The wire feeder on a welding robot is live while the arc burns, and it must stand clear of the earthed steel plate below it. Two identical supports do this, one under each end of the feeder's foot. At each end the foot has two Ø8 holes, 80 mm apart, whose centres lie 10 mm from the foot's end. Below them are M6 threads in the plate. An insulating bush of Ø7.9 lines each hole and reaches 6 mm below the foot, and the M6 screw runs through it. The feeder weighs about 5 kg and is swung about by the arm; metal dust and spatter settle around it. With two in each robot, 1,600 are needed a year.

The part must insulate, bear a clamped foot and not soak up damp. Acetal does all three and comes as sheet, so I laser cut a bar from it and drill two holes. No mould is needed.

Thickness is the insulating distance. At 10 mm it keeps dust from bridging foot and plate quickly, and it gives the bush its 6 mm with 4 mm to spare below.

The holes are Ø8 right through, so the bush enters them and no bare screw faces the live foot. They lie on the centre line, 80 mm apart.

The bar is 24 mm wide, so it supports the foot right to its end and 2 mm beyond. It is 106 mm long, 13 mm past each hole. Two holes on one line make it symmetrical, and the fitter cannot put it in the wrong way round. It needs no finish.

The model, in CadQuery:

```python
"""Insulator. It lies on z = 0, with its middle at y = 5, for y counts from the line of the wire through the feeder."""

import cadquery as cq

FEEDER_BOLTS = [(0, 45), (0, -35)]
INSULATOR = (24, 106, 10)  # the feeder is live while welding
BUSH_D = 8

result = (
    cq.Workplane("XY", origin=(0, 5, 0))
    .box(*INSULATOR, centered=(True, True, False))
    .edges("|Z")
    .fillet(4)
    .faces(">Z")
    .workplane(origin=(0, 0, 0))
    .pushPoints(FEEDER_BOLTS)
    .hole(BUSH_D)
)
```
